- Holds a power and a signal socket out beside a moving carriage.
- Datum: a point on the carriage's upright front face; x along travel, to the right as one faces it, y outwards, z up.
- Carriage: M4 threads at x −16.5 and 22.5, z = 7. Motor leads arrive by a 7 mm bore at x 0, z 4, the encoder cable by a 5 mm bore at x −7.5, z 3. The two must stay apart, with metal between.
- Fixed side cover: top at z = −2, reaching y = 4.
- Sockets: M23, facing +x, flange 25 square, four M2.5 screws on 19.8, body 18 across. The power socket needs 15 depth for its wires, the signal socket 20 and access from behind.
- Lid over that access, on the −x side: 52 × 25 and 2 thick, centred on y = 37.5, z = 0, with two M2.5 screws at z ±8.5.
- A hand may lean on either socket with 200 N.
- An earth screw, M3, is needed by the power wires.
- 400 a year.

One block of 6061-T6, milled, gives both sockets a stiff seat and an earthed metal wall between the circuits.

The body is 22 × 26 and 64 long, with the sockets at y = 23.5 and 51.5, so the flanges stand 3 apart. The root is only 14 high and passes 1 mm over the side cover. A flange 49 long and 8 thick spreads the two screws.

Leaning on the outer socket pries the arm about its lower edge, 8 below the screws: 200 × 51.5/8/2 = 640 N each, easy for M4.

The power chamber is blind, 15 deep. In the 7 mm floor behind it the encoder's 5 mm bore passes with 1 mm of metal on each side, and opens into the signal chamber. That chamber goes right through, so its wiring is reached from the back. The earth thread is in the power chamber's floor.

CAD program (OpenSCAD, mm):

```openscad
// Connector arm. The power chamber is blind; the encoder's bore passes inside its floor to the signal chamber, which the lid closes.
// Origin, x and z are the brief's, but y points into the carriage here: the arm reaches out to y = -64.

$fn = 96;
eps = 0.01;

CLEAR_M4 = 4.5;
THREAD_D = 2.5;
TAP_DRILL = 2.05;
RUN_OUT = 2.5;  // drilled hole beyond a blind thread

SADDLE_Z = 61;
POWER_X = -33;
POWER_Z = 5;
POWER_D = 7;
SIGNAL_X = -40.5;
SIGNAL_Z = 4;
SIGNAL_D = 5;
ARM_X = -33;
ARM_Z = 62;
ARM_W = 22;
ARM_L = 64;
ARM_H = 26;
ARM_R = 3;
FLANGE_X = 3;
FLANGE_L = 49;
FLANGE_T = 8;
FLANGE_H = 14;
ARM_SCREWS = [for (s = [-1, 1]) [FLANGE_X + s * 19.5, 7]];
ARM_BORE = 7.5;
ARM_SINK = 4;
ARM_WAYS = [  // x, z, diameter, depth
    [POWER_X - ARM_X, SADDLE_Z + POWER_Z - ARM_Z, POWER_D, 19],
    [SIGNAL_X - ARM_X, SADDLE_Z + SIGNAL_Z - ARM_Z, SIGNAL_D, 45]
];
SOCKET_YS = [-23.5, -51.5];
SOCKET_BORE = 20;
SOCKET_GRID = 19.8;
SOCKET_THREAD = 6.5;
SOCKET_SCREWS = [for (y = SOCKET_YS, v = [-1, 1], u = [-1, 1])
    [y + u * SOCKET_GRID / 2, v * SOCKET_GRID / 2]];
LID_Y = (SOCKET_YS[0] + SOCKET_YS[1]) / 2;
LID_ZS = [-8.5, 8.5];
LID_THREAD = 5;
POWER_ROOM = 15;  // depth of the blind chamber behind the power socket
ARM_EARTH = [SOCKET_YS[0] - 6, -3];
EARTH_D = 3;

// Places on the arm's sides; their z points out of the work.
module on_face(y, z) {
    translate([ARM_W / 2, y, z]) rotate([0, 90, 0]) children();
}

module on_back(y, z) {
    translate([-ARM_W / 2, y, z]) rotate([0, -90, 0]) children();
}

// Goes down from z = 0.
module hole(d, depth) {
    translate([0, 0, -depth]) cylinder(d = d, h = depth + eps);
}

// The room of a blind tapped hole.
module thread(depth) {
    hole(THREAD_D, depth);
    hole(TAP_DRILL, depth + RUN_OUT);
}

module arm_outline() {
    offset(r = -ARM_R) offset(delta = ARM_R) {
        translate([-ARM_W / 2, -ARM_L]) square([ARM_W, ARM_L]);
        translate([FLANGE_X - FLANGE_L / 2, -FLANGE_T]) square([FLANGE_L, FLANGE_T]);
    }
}

module arm() {
    difference() {
        linear_extrude(ARM_H, center = true) arm_outline();

        // clears the side cover
        translate([FLANGE_X - FLANGE_L / 2 - eps, -FLANGE_T - ARM_R, -ARM_H / 2 - eps])
            cube([FLANGE_L + 2 * eps, FLANGE_T + ARM_R + eps, ARM_H - FLANGE_H + eps]);

        on_face(SOCKET_YS[0], 0) hole(SOCKET_BORE, POWER_ROOM);
        on_face(SOCKET_YS[1], 0) hole(SOCKET_BORE, ARM_W + eps);

        for (way = ARM_WAYS)
            translate([way[0], 0, way[1]]) rotate([-90, 0, 0]) hole(way[2], way[3]);

        on_face(ARM_EARTH[0], ARM_EARTH[1]) hole(EARTH_D, ARM_W + eps);

        for (p = ARM_SCREWS)
            translate([p[0], -FLANGE_T, p[1]]) rotate([90, 0, 0]) {
                hole(CLEAR_M4, FLANGE_T + eps);
                // the counterbore also clears the fillet beside it
                translate([0, 0, -ARM_SINK])
                    cylinder(d = ARM_BORE, h = ARM_SINK + ARM_R + eps);
            }

        for (p = SOCKET_SCREWS) on_face(p[0], p[1]) thread(SOCKET_THREAD);
        for (z = LID_ZS) on_back(LID_Y, z) thread(LID_THREAD);
    }
}

arm();
```
